One fitter should be able to take this cover off a control housing alone and put it back. 20 a year.

The opening is 720 mm wide and 1,410 high, in a flat 5 mm wall. From the opening's lower edge and its middle line:

- ten M5 threads at ±375, at heights -5, 350, 705, 1,060 and 1,415
- two fixed shoulder screws at ±250, height 1,425, with an 8 mm shoulder 10 mm long and a 13 mm head, for hanging the door while its screws are out

The roof line is at 1,495. A 120 mm fan blows filtered air in at the back of the housing, and the warm air has to leave through this door, as high as possible. The shop air carries metal powder. Bow handles with M5 threads 120 mm apart are in stock.

Weight decides whether one person can manage. A flat DC01 sheet of 780 x 1,470 x 2 mm weighs about 18 kg, and two handles, 560 mm apart, give an even grip. Ten screws close to the edge hold the sheet flat, so it needs no folded rim.

Two keyholes do the hanging. Each has a 15 mm hole that passes the 13 mm screw head, and a 9 mm slot above it. The fitter pushes the door on and lets it drop 16 mm, and both hands are then free for the screws. The 9 mm slots come to rest on the 8 mm shoulders with the door 0.5 mm low, and 5.5 mm holes would give an M5 screw only 0.25 mm each way, so he would have to hold the door up. The ten screw holes along the sides are therefore 7 mm, which gives 1 mm each way. A button head of 9.5 mm still covers the hole with the screw 0.5 mm off its middle. Lifting by 16 mm stays well inside the 55 mm under the roof line.

Eighteen slots of 120 x 7 mm near the top let the warm air out, about 15,000 mm² in all. The fan keeps the housing above shop pressure, so air flows outward there and carries powder away.

Outline, keyholes, slots and screw holes come from one laser program, and there is nothing to bend.

CAD program (build123d, mm):

```python
"""Door. The solid's z = 0 is its own lower edge, 30 mm below the opening's; x points into the housing.

The heights in the constants count from the floor, with the opening's lower edge at 450.
"""

from build123d import *

PX = (1, 0, 0)
LOW = (Align.CENTER, Align.CENTER, Align.MIN)
CUT = Mode.SUBTRACT
CLEAR = {3: 3.4, 4: 4.5, 5: 5.5, 6: 6.6, 8: 9, 10: 11, 12: 13.5, 16: 17.5, 20: 22}


def grid(xs, ys, zs):
    return [(x, y, z) for x in xs for y in ys for z in zs]


def both(v, middle=0):
    return (middle - v, middle + v)


def row(count, pitch, middle=0):
    return [middle + (k - (count - 1) / 2) * pitch for k in range(count)]


HOUSE_T = 2
DOOR_HALF, DOOR_Z = 390, (420, 1890)
DOOR_SCREWS = grid([0], both(DOOR_HALF - 15), row(5, 355, sum(DOOR_Z) / 2))
DOOR_PINS, DOOR_PIN, DOOR_LIFT = grid([0], both(250), [DOOR_Z[1] - 15]), (8, 10), 16  # it hangs on two shoulder screws while its screws are out
HANDLES, HANDLE_PITCH = grid([0], both(280), [1100]), 120


def aim(point, way):
    return Plane(point, z_dir=way).location


def rods(points, way, d, length, mode=Mode.ADD):
    with Locations(*[aim(p, way) for p in points]):
        Cylinder(d / 2, length, align=LOW, mode=mode)


def drill(points, way, d, depth):
    rods(points, way, d, depth, CUT)


def prism(plane, outline, amount, mode=Mode.ADD, radius=0):
    with BuildSketch(plane) as sketch:
        Polygon(*outline, align=None)
        if radius:
            fillet(sketch.vertices(), radius)
    extrude(sketch.sketch, amount, dir=plane.z_dir, mode=mode)


def oblong(u, v):
    return [(u[0], v[0]), (u[1], v[0]), (u[1], v[1]), (u[0], v[1])]


def shifted(points, x=0, y=0, z=0):
    return [(p[0] + x, p[1] + y, p[2] + z) for p in points]


HANDLE_SCREWS = [(x, y, z + v) for x, y, z in HANDLES for v in both(HANDLE_PITCH / 2)]

high, slot = DOOR_Z[1] - DOOR_Z[0], DOOR_PIN[0] + 1
with BuildPart() as door:
    prism(Plane.YZ, oblong(both(DOOR_HALF), (0, high)), HOUSE_T, radius=10)
    drill(shifted(DOOR_SCREWS, z=-DOOR_Z[0]), PX, 7, HOUSE_T)  # wide for M5, as the door hangs 0.5 low on its pins
    drill(shifted(HANDLE_SCREWS, z=-DOOR_Z[0]), PX, CLEAR[5], HOUSE_T)
    drill(shifted(DOOR_PINS, z=-DOOR_Z[0] - DOOR_LIFT), PX, 15, HOUSE_T)  # keyholes
    with BuildSketch(Plane.YZ):
        with Locations(*[(y, z - DOOR_Z[0] - DOOR_LIFT / 2) for _, y, z in DOOR_PINS]):
            SlotCenterToCenter(DOOR_LIFT, slot, rotation=90)
        with Locations(*[(y, z) for y in row(3, 150) for z in row(6, 16, high - 150)]):  # air outlet
            SlotOverall(120, 7)
    extrude(amount=HOUSE_T, mode=CUT)

result = door.part
```
